Each foot of a welding positioner's stand is a steel plate 700 mm long, 200 mm wide and 12.7 mm thick. This part stiffens it lengthwise, so that it can bear on supports 300 mm either side of its middle without sagging. Measured from the plate's inner long edge, a sloping leg 120 mm wide lands on the part at mid-length, between 5 and 114 mm, and brings down up to 7 kN; floor screws stand at 165 mm, at the middle and at both supports, and need room for a socket. Work turns overhead, so nothing may rise more than 85 mm above the plate. The shop is dusty, and 160 are needed a year.

With 7 kN at the middle of a 600 mm span, the bending moment is 7000 x 0.6 / 4 = 1050 Nm. The foot plate alone would see about 200 MPa and sag visibly. A 120 x 60 x 4 mm rectangular tube laid flat has a section modulus of about 27 cm³, which brings the stress to 39 MPa before the plate helps.

The 120 mm width takes the whole landing of the leg and still leaves 40 mm from the tube's side to the screws' centres. The 60 mm height stays well under the turning work.

S355 tube welds straight to the plate and needs only two saw cuts. Both ends are mitred at 40°, so the tube is 690 mm long underneath, just inside the 700 mm plate, and 590 mm on top. The ends stay open. It is painted with the finished stand.

CAD program (FreeCAD, mm):

```python
"""Foot tube, lying along y with its middle at the origin; the foot plate's inner long edge is at x = -65, and its top at z = -30."""

import math
import FreeCAD as App
import Part
from FreeCAD import Vector

TUBE_W = 120
TUBE_H = 60
TUBE_L = 640
TUBE_MITRE = 40
TUBE_WALL, TUBE_R = 4, 8


def rounded_bar(w, h, r, length):
    bar = Part.makeBox(w, length, h, Vector(-w / 2, -length / 2, -h / 2))
    return bar.makeFillet(r, [e for e in bar.Edges if e.BoundBox.YLength > length / 2])


def box_section(w, h, wall, r, length):
    outer = rounded_bar(w, h, r, length)
    return outer.cut(rounded_bar(w - 2 * wall, h - 2 * wall, r - wall, length))


lean = math.radians(TUBE_MITRE)
tube = box_section(TUBE_W, TUBE_H, TUBE_WALL, TUBE_R, 2 * TUBE_L)

# side view between the two mitres, taller and wider than the tube
run = TUBE_H * math.tan(lean)
y_low = TUBE_L / 2 + run
y_high = TUBE_L / 2 - run
side = Part.Face(Part.makePolygon([
    Vector(-TUBE_W, -y_low, -TUBE_H),
    Vector(-TUBE_W, y_low, -TUBE_H),
    Vector(-TUBE_W, y_high, TUBE_H),
    Vector(-TUBE_W, -y_high, TUBE_H),
    Vector(-TUBE_W, -y_low, -TUBE_H),
]))

result = tube.common(side.extrude(Vector(2 * TUBE_W, 0, 0)))
Part.show(result)
```
